Please design the starboard side cover of a towed, flooded survey vehicle. We need five a year, with almost no tooling money.

Datum: x aft from the nose, y out from the centreline, z up from the hull's underside.

- The cover starts behind a strut that ends at x 335 and runs to the stern at x 1000.
- Its inside bears on a lip at y 117. It stays there to x 545, curves inward at 897 mm radius to a 20° taper, then runs straight.
- It may not stand out past the strut's face at y 121.
- Its top edge is cemented to an ASA deck rim, whose rebate spans z 216 to 222.
- Its bottom edge can lean inward on the chassis floor, whose edge, z 0 to 4, lies 0.5 mm inside the cover as far as x 976.
- M5 screws go into frames and blocks on the aluminium chassis at x 343 (z 38, 110, 182), x 642 (z 39) and x 968 (z 17).

Water at 4 knots can press on it with 2.2 kPa. It sees 0 to 40 °C, sun and salt.

The side curves in one direction only, so a flat sheet will do. It is laser-cut, bent hot over a simple form and then drilled. A mould would cost more than five covers a year can carry.

I choose ASA because it stands sunlight and cements to the rim, which is the same plastic. At 3 mm thick the outside lies at y 120, 1 mm inside the strut's face. Taken as a strip 222 mm high, borne by the rim and the floor, the sheet sees 0.0022 × 222² / 8 = 13.6 N·mm per mm of length, or 9 MPa.

The cover is 222 mm high, so it laps the rim by 6 mm.

ASA grows about 0.07 mm per metre and kelvin more than aluminium. Between the first and last screws, 625 mm apart, 20 K moves it 0.9 mm. The three front holes are 5.5 mm and locate the cover. The two aft holes are 7 mm, which gives an M5 screw 1 mm each way.

CAD program (CadQuery, mm):

```python
"""Starboard skin."""

import math
import cadquery as cq


def polar(length, angle):
    return cq.Vector(length * math.cos(math.radians(angle)), length * math.sin(math.radians(angle)), 0)


def tan(angle):
    return math.tan(math.radians(angle))


CLEAR = {3: 3.4, 4: 4.5, 5: 5.5, 6: 6.6, 8: 9}
LENGTH, HALF_BEAM, BELLY, BACK = 1000, 120, 180, 410
SKIN, EDGE_R = 3, 8
TAPER_X, TAPER_R, TAPER = 545, 900, 20
STRUT_X1 = 335
SKIN_SCREW_Z = (218, 290, 362)
SKIN_SLIP_D = 7  # the aft holes let the plastic grow and shrink against the chassis
POST_X = 642
POST_SCREW_Z = 219
BLOCK_SCREW_X = 968
BLOCK_SCREW_Z = 197
FRAME_X = (180, 343)


def taper_at(x):
    """The angle of the hull's side at a station."""
    return min(math.degrees(math.asin(max(x - TAPER_X, 0) / TAPER_R)), TAPER)


def half_beam(x, inset=0):
    radius = TAPER_R - inset
    knee = TAPER_X + polar(radius, TAPER).y
    return HALF_BEAM - TAPER_R + math.sqrt(radius**2 - max(min(x, knee) - TAPER_X, 0) ** 2) - max(x - knee, 0) * tan(TAPER)


def on_skin(x, side, z):
    """A point of the outer skin, and the way out there."""
    return cq.Vector(x, side * half_beam(x), z), polar(1, side * (90 - taper_at(x)))


def on_arc(angle, inset=0):
    """A point of the curved part of the side, where the hull has turned by the angle."""
    x = TAPER_X + polar(TAPER_R - inset, angle).y
    return x, half_beam(x, inset)


SKIN_SCREWS = [*((FRAME_X[1], z) for z in SKIN_SCREW_Z), (POST_X, POST_SCREW_Z), (BLOCK_SCREW_X, BLOCK_SCREW_Z)]

# the aft end is cut square to the sheet
inner_end_x = LENGTH - polar(SKIN, TAPER).y

skin = (
    cq.Workplane("XY")
    .moveTo(STRUT_X1, HALF_BEAM)
    .lineTo(TAPER_X, HALF_BEAM)
    .threePointArc(on_arc(TAPER / 2), on_arc(TAPER))
    .lineTo(LENGTH, half_beam(LENGTH))
    .lineTo(inner_end_x, half_beam(inner_end_x, SKIN))
    .lineTo(*on_arc(TAPER, SKIN))
    .threePointArc(on_arc(TAPER / 2, SKIN), (TAPER_X, HALF_BEAM - SKIN))
    .lineTo(STRUT_X1, HALF_BEAM - SKIN)
    .close()
    .extrude(BACK - EDGE_R - BELLY)
)

for x, z in SKIN_SCREWS:
    at, out = on_skin(x, 1, z - BELLY)
    d = SKIN_SLIP_D if x > TAPER_X else CLEAR[5]
    plane = cq.Plane(origin=at + out * 0.5, xDir=(0, 0, 1), normal=out * -1)
    skin = skin.cut(cq.Workplane(plane).circle(d / 2).extrude(SKIN + 1))

result = skin
```
